Four of these bolts lock a vacuum lifter to its suction plate; 12,000 are needed a year. Measure x from the front of the bolt's housing, positive away from the lifter.
- Front bore: 6.2 mm, from x = 0.3 to 5, where a wall stops forward travel. Rear bush: 5.2 mm bore, x = 30.6 to 34.6, pressed in after the bolt. Between them the housing leaves a radius of 3.95 mm round the axis. Behind the bush its 13 mm recess flares from about x = 38, below the ring.
- Locked, the tip reaches x = -10.5 and takes 270 N across it, 0.8 mm from the end, over many lifts. It draws back 9 mm.
- A button's web, x = 12 to 14, has an edge 3 mm below the axis that drops to 3.95 mm or more when pressed. It must hold the bolt back, and hold it lightly when locked; a pull alone must free it.
- A spring, 6.3 mm inside and 7.4 mm outside, sits against the bush: 15.2 mm long when locked, never under 5 mm.
- A split ring, two turns of 1.3 mm wire, pulls the tail.
- Rain and grit.

Bending picks the steel. If the pin bears at the bore's inner end, the lever is 14.7 mm and a 6 mm nose sees 270 x 14.7 / 21.2 = 187 MPa. The collar's square shoulder may double that to 374 MPa, above the 315 or so that C45 bears over many loads that bend it both ways, as they may when the pin rolls. Quenched and tempered 42CrMo4 bears about 475. The pin is turned from bar and zinc plated.

It can roll in its bores, so every catch is a full ring. The 7.5 mm collar steps up 0.75 mm: its square front stops behind the web when drawn back. Its rear is a 30° ramp into a 2.8 mm groove, where the web rests when the pin is locked; a pull cams the web down.

A 1 mm flange carries the spring. Behind it a 6 mm shank meets the bush 0.5 mm past the caught position, before the spring closes up. The 3.2 mm cross hole is countersunk so the ring can tilt.

The model, in CadQuery:

```python
"""Latch pin. z runs from the nose's tip to the tail; when locked, z = 0 lies at the brief's x = -10.5."""

import math
import cadquery as cq

PIN_LENGTH, NOSE_D, TAIL_D = 50.5, 6, 5
NOSE_LENGTH, COLLAR_D, COLLAR_LENGTH, GROOVE, FLANGE, SHANK_LENGTH = 15.5, 7.5, 6.6, 2.8, 1, 5.7
CATCH_DEPTH, RAMP_ANGLE = (COLLAR_D - NOSE_D) / 2, 30  # the collar's step, and its ramp's angle to the axis
RAMP_LENGTH = CATCH_DEPTH / math.tan(math.radians(RAMP_ANGLE))
NOSE_CHAMFER, PIN_CHAMFER = 0.8, 0.3
PIN_HOLE_D, PIN_HOLE_Z, PIN_SINK_D = 3.2, 47.5, 4.2  # countersunk, so that the ring can tilt in it and clear the housing at any roll of the pin


def pin_profile():
    """Radius and z of the pin's outline, from the nose to the tail, without its groove."""
    nose, collar, tail = NOSE_D / 2, COLLAR_D / 2, TAIL_D / 2
    back = NOSE_LENGTH + COLLAR_LENGTH + GROOVE + FLANGE
    return [(nose - NOSE_CHAMFER, 0), (nose, NOSE_CHAMFER), (nose, NOSE_LENGTH), (collar, NOSE_LENGTH), (collar, back), (nose, back),
            (nose, back + SHANK_LENGTH), (tail, back + SHANK_LENGTH), (tail, PIN_LENGTH - PIN_CHAMFER), (tail - PIN_CHAMFER, PIN_LENGTH)]


groove_z = NOSE_LENGTH + COLLAR_LENGTH
groove = (
    cq.Workplane("XZ")
    .polyline([
        (NOSE_D / 2, groove_z),
        (COLLAR_D / 2, groove_z - RAMP_LENGTH),
        (COLLAR_D, groove_z - RAMP_LENGTH),
        (COLLAR_D, groove_z + GROOVE),
        (NOSE_D / 2, groove_z + GROOVE),
    ])
    .close()
    .revolve(360, (0, 0), (0, 1))
)

pin = (
    cq.Workplane("XZ")
    .polyline([(0, PIN_LENGTH), (0, 0), *pin_profile()])
    .close()
    .revolve(360, (0, 0), (0, 1))
    .cut(groove)
)
for plane, y in (("XZ", -TAIL_D / 2), ("ZX", TAIL_D / 2)):
    pin = (
        pin.copyWorkplane(cq.Workplane(plane, origin=(0, y, PIN_HOLE_Z)))
        .pushPoints([(0, 0)])
        .cskHole(PIN_HOLE_D, PIN_SINK_D, 90, depth=TAIL_D / 2)
    )

result = pin
```
